The backrest of a therapy couch has two steel side bars, 20 high, whose inner faces are 700 mm apart. This cross member joins them and carries the cushion. Datum: midway between the bars, at mid-height.

The cushion's plastic tray lies on top, level with the bars' upper faces at +10. Two M6 cap screws, heads 10 across and 6 high, hold the cushion from below at 180 to either side of the datum. Below, keep above −13, so that a finger isn't caught when the backrest lies flat. The screws' heads shouldn't hang in that gap either.

Assume that one member takes all of the patient's 550 N. Two per couch, 100 a year.

Box tube 30 × 20 × 2 in S235, sawn square to 700 and welded between the bars. It is as high as they are, so the tray lies flat, and its underside at −10 keeps the finger room.

To hide the screws' heads I let them bear inside the tube. The upper wall has a 6.6 hole and the lower wall an 11 hole in line with it. The 10 mm head passes the lower wall and pulls on the upper one, with 16 mm of height inside for a head of 6.

If all 550 N bears on the middle, 96 N m there gives about 95 MPa. At the holes, 170 mm from the end, it is 47 N m, and with both holes taken out the section sees about 70 MPa. Solid bar of the same size would be much heavier for nothing.

The model, in CadQuery:

```python
"""Back tube."""

import cadquery as cq

SIDE_Y = 350  # inner face of each side bar
BACK_TUBE = (30, 20, 2)
BACK_BOLT_Y = 180
SIDES = (-1, 1)  # near, far
CLEAR = {3: 3.4, 4: 4.5, 5: 5.5, 6: 6.6, 8: 9, 10: 11}
HEAD_ROOM = {4: 7.5, 5: 9.5, 6: 11, 8: 14, 10: 17.5}


def box_tube(size, plane, length):
    wide, high, wall = size
    outer = cq.Workplane(plane).rect(wide, high).extrude(length, both=True).edges("|Y").fillet(wall + 2)
    inner = (
        cq.Workplane(plane)
        .rect(wide - 2 * wall, high - 2 * wall)
        .extrude(length, both=True)
        .edges("|Y")
        .fillet(2)
    )
    return outer.cut(inner)


def drill(body, z, d, depth):
    points = [(0, side * BACK_BOLT_Y) for side in SIDES]
    return body.cut(cq.Workplane("XY", origin=(0, 0, z)).pushPoints(points).circle(d / 2).extrude(depth))


def make_back_tube():
    wide, high, wall = BACK_TUBE
    tube = box_tube(BACK_TUBE, "XZ", SIDE_Y)
    tube = drill(tube, high / 2, CLEAR[6], -wall)
    return drill(tube, -high / 2, HEAD_ROOM[6], wall)


result = make_back_tube()
```
